A 220 g battery is strapped on to a quadcopter's anodised roof plate and must not slide in hard turns. Design what lies between them.

Datum: midway between two screw heads on the roof, x sideways, y along the body. The heads are 5.7 mm across and 1.65 mm high, at (±12.5, 0), and the battery must not rest on them. The roof is at least 28 mm wide and free for 50 mm each way along y. Eight of its openings must be left clear: between x = 2.7 and 8 on both sides, from y = 7.5 to 15 and from 19.5 to 38, both forward and aft.

The battery presses with up to 17 N. Dust, grass and cold mornings are normal. 3,000 a year.

Grip is the job, so it is rubber, glued to the roof. At 2 mm thick it stands 0.35 mm above the screw heads, and at 17 N it hardly sinks. It measures 87 x 27.4 mm, just inside the roof's edges, with pointed ends.

A notch in each long side passes a screw head with about 0.65 mm to spare. The eight slots repeat those openings, with the same pointed ends.

The upper face has a diamond tread: V grooves 0.3 mm deep, 1.8 mm apart, crossing at 45 degrees to the body. They give dust somewhere to go and edges to bite in every direction. Plain die-cut sheet would have no tread, so the pad is pressed in a shut mould that forms outline, slots and grooves at once.

The model, in CadQuery:

```python
"""Battery pad. The datum midway between the screw heads is at (0, 28.5) here; the glued underside is at z = 0."""

import cadquery as cq

MID_POST = (12.5, 28.5)
PAD_T, PAD_HALF, PAD_LENGTH, PAD_PITCH, PAD_GROOVE = 2, 13.7, 87, 1.8, 0.3
SLOT_IN, SLOT_OUT = 2.7, 8
SLOT_ROWS = [(7.5, 15), (19.5, 38)]  # from the battery pad's middle, both ways


def both_sides(half):
    """The corners of a shape that is symmetric about x = 0, from those of its +x half."""
    return half + [(-p[0], *p[1:]) for p in half[::-1] if p[0]]


def roof_slots(near, far):
    """Slots with pointed ends, in pairs forward and aft of the two screw heads."""
    corners = [(SLOT_IN, near + 0.8), (SLOT_IN + 1.8, near), (SLOT_OUT, near + 1.8), (SLOT_OUT, far - 1.8), (SLOT_IN + 1.8, far), (SLOT_IN, far - 0.8)]
    slot = cq.Workplane("XY").polyline(corners).close().extrude(PAD_T).edges("|Z").fillet(0.8)
    return slot.mirror("YZ", union=True).mirror("XZ", union=True)


end, shoulder = PAD_LENGTH / 2, PAD_LENGTH / 2 - 6.5
half = [
    (0, end + 0.5, 4),
    (PAD_HALF, shoulder, 3),
    (PAD_HALF, 4.8, 1),
    (9, 2.2, 2),
    (9, -2.2, 2),
    (PAD_HALF, -4.8, 1),
    (PAD_HALF, -shoulder, 3),
    (0, -end - 0.5, 4),
]
corners = both_sides(half)  # (x, y, radius)

pad = cq.Workplane("XY").polyline([(x, y) for x, y, _ in corners]).close().extrude(PAD_T)
for x, y, radius in corners:
    pad = pad.edges(cq.selectors.NearestToPointSelector((x, y, PAD_T / 2))).fillet(radius)

for near, far in SLOT_ROWS:
    pad = pad.cut(roof_slots(near, far))

groove = (
    cq.Workplane("XZ")
    .polyline([(0, PAD_T - PAD_GROOVE), (2 * PAD_GROOVE, PAD_T + PAD_GROOVE), (-2 * PAD_GROOVE, PAD_T + PAD_GROOVE)])
    .close()
    .extrude(PAD_LENGTH / 2, both=True)
    .val()
)
grooves = cq.Workplane("XY").rarray(PAD_PITCH, 1, 42, 1).eachpoint(lambda loc: groove.moved(loc))
for turn in (45, -45):  # diamond tread
    pad = pad.cut(grooves.rotate((0, 0, 0), (0, 0, 1), turn))

result = pad.translate((0, MID_POST[1], 0))
```
